- This platform in a toy robot's trunk carries the battery holder and both shoulder servos.
- Datum: mid-plane, front face of the upright post, top face of the frame's ledge.
- The ledge is 38 mm wide and flat from 29.5 to 46 mm ahead. The 1 mm thick post has a slot 5.2 × 1.2 mm, centred 0.5 mm up. Live pins start 2.2 mm behind the post's back.
- Battery holder: 36 mm wide, 2.4 to 54.4 mm ahead. Its M3 holes are 11.5 mm left, 40.4 ahead (over a nut in the ledge) and 11.5 mm right, 16.4 ahead.
- Shoulder servos lie on their sides, axes pointing outward, 26.9 mm ahead and 7.1 mm up. Cases are 11.2 mm thick, 19 to 38 mm out and 10 to 32.5 mm ahead. Ears start 33.5 mm out and project 4.5 mm past each end.
- Each servo can apply 0.12 N·m about its axis.
- 200 a year, used indoors.

The deck must hold two servos square and join the frame with few fixings. I choose 1 mm 5052 aluminium, laser-cut, with both walls bent up.

The body is 36 mm wide, like the holder. Wings reach 37.5 mm out under the servos. Foam tape, 0.5 mm thick, holds each case down on its wing and against an 11 mm high wall behind it. The wall ends 33.5 mm out, where the servo's ear stops against its edge. At 0.12 N·m a wing sees about 3 × 120/(20 × 1²) = 18 MPa in torsion, which is low for this alloy.

At the back, a 5 mm wide tenon enters the post's slot and stands 1 mm proud, short of the live pins. At the front, the holder's screw passes through a 3.4 mm hole into the ledge's nut, so one screw clamps holder, deck and frame. The rear screw gets a clinch nut in the deck, in a drilled hole. Two windows save weight, and a small relief frees the inner end of each bend.

The model, in CadQuery:

```python
"""Deck. Carries the battery holder, and a shoulder servo on each wing: the wall behind it squares it and stops its ear. The front lies on the frame's ledge, the tenon in its post.
Origin on its top face at mid-plane, 8 mm ahead of the post's front face and 1 mm above the ledge's top; ahead is -y, left is +x."""

import cadquery as cq

SIDES = (1, -1)
RELIEF = 1.5
SHEET_T, SHEET_R = 1, 1  # aluminium of the trunk
PAD = 0.5
SERVO_L = 22.5
SERVO_NOSE = 5.6  # axis to the lead end
SERVO_TAIL = SERVO_L - SERVO_NOSE
SHIN_Y = -14
HIP_Y = SHIN_Y + SERVO_TAIL
FRAME_CORNER = 1.5
DECK_FRONT = -38
LEDGE_WINDOW_AT, LEDGE_WINDOW = (-4.5, -30), (20, 10)
POST_Y = 8
DECK_BACK, DECK_WINDOW_Y, DECK_WINDOW = -3.5, -15, (14, 15)
TONGUE_W = 12
TENON_W = 5
TENON_L = 2
TENON_LEAD_IN = 0.5
WING_X, WALL_FROM, WALL_H = 37.5, 20, 11
SHOULDER_X, SHOULDER_Y = 33.5, -16
HOLDER_L = 52
HOLDER_W = 36
CELL_PITCH = 11.5
HOLDER_HOLE_X = 12
HOLDER_GAP = 2.4  # to the post, for the heads of the board's screws
HOLDER_Y = HIP_Y + POST_Y - HOLDER_GAP - HOLDER_L / 2
CLINCH_SHANK_D = 4.2
M3_HOLE_D = 3.4
FRONT_FIXING, REAR_FIXING = [(s * CELL_PITCH, HOLDER_Y - s * HOLDER_HOLE_X - HIP_Y) for s in SIDES]  # the holder's two holes, on frame and deck
WINDOW_CORNER = 3


def corners(plate, points):
    """The plate's upright edges at the given points of its plan."""
    return plate.newObject([plate.edges(cq.selectors.NearestToPointSelector((x, y, -SHEET_T / 2))).val() for x, y in points])


side, nose, wall = HOLDER_W / 2, SHOULDER_Y - SERVO_NOSE - HIP_Y, SHOULDER_Y + SERVO_TAIL + PAD - HIP_Y
root, tip = wall - SHEET_R - SHEET_T, POST_Y + TENON_L

# the left wall with its fold
fold = (
    cq.Workplane("YZ")
    .workplane(offset=WALL_FROM)
    .moveTo(root, 0)
    .lineTo(wall - SHEET_R, 0)
    .tangentArcPoint((wall, SHEET_R), relative=False)
    .lineTo(wall, WALL_H)
    .lineTo(wall + SHEET_T, WALL_H)
    .lineTo(wall + SHEET_T, SHEET_R)
    .tangentArcPoint((wall - SHEET_R, -SHEET_T), relative=False)
    .lineTo(root, -SHEET_T)
    .close()
    .extrude(SHOULDER_X - WALL_FROM)
    .edges("|Y and >Z")
    .fillet(FRAME_CORNER)
)

# the left half of the plate
half = (
    cq.Workplane("XY")
    .moveTo(0, DECK_FRONT)
    .lineTo(side, DECK_FRONT)
    .lineTo(side, nose)
    .lineTo(WING_X, nose)
    .lineTo(WING_X, root)
    .lineTo(WALL_FROM, root)
    .threePointArc(((side + WALL_FROM) / 2, root - (WALL_FROM - side) / 2), (side, root))  # the wall's relief
    .lineTo(side, DECK_BACK + RELIEF)
    .lineTo(TONGUE_W / 2, DECK_BACK + RELIEF)
    .lineTo(TONGUE_W / 2, POST_Y)
    .lineTo(TENON_W / 2, POST_Y)
    .lineTo(TENON_W / 2, tip)
    .lineTo(0, tip)
    .close()
    .extrude(-SHEET_T)
)
rounded = [(side, DECK_FRONT), (side, nose), (WING_X, nose), (WING_X, root), (TONGUE_W / 2, DECK_BACK + RELIEF), (TONGUE_W / 2, POST_Y)]
half = corners(half, rounded).fillet(FRAME_CORNER)
half = corners(half, [(TENON_W / 2, tip)]).chamfer(TENON_LEAD_IN)

deck = half.union(fold).mirror("YZ", union=True)

for (x, y), size in ((LEDGE_WINDOW_AT, LEDGE_WINDOW), ((0, DECK_WINDOW_Y), DECK_WINDOW)):
    window = cq.Workplane("XY", origin=(x, y, 0)).rect(*size).extrude(-SHEET_T).edges("|Z").fillet(WINDOW_CORNER)
    deck = deck.cut(window)

for fixing, diameter in ((FRONT_FIXING, M3_HOLE_D), (REAR_FIXING, CLINCH_SHANK_D)):
    deck = deck.cut(cq.Workplane("XY").moveTo(*fixing).circle(diameter / 2).extrude(-SHEET_T))

result = deck
```
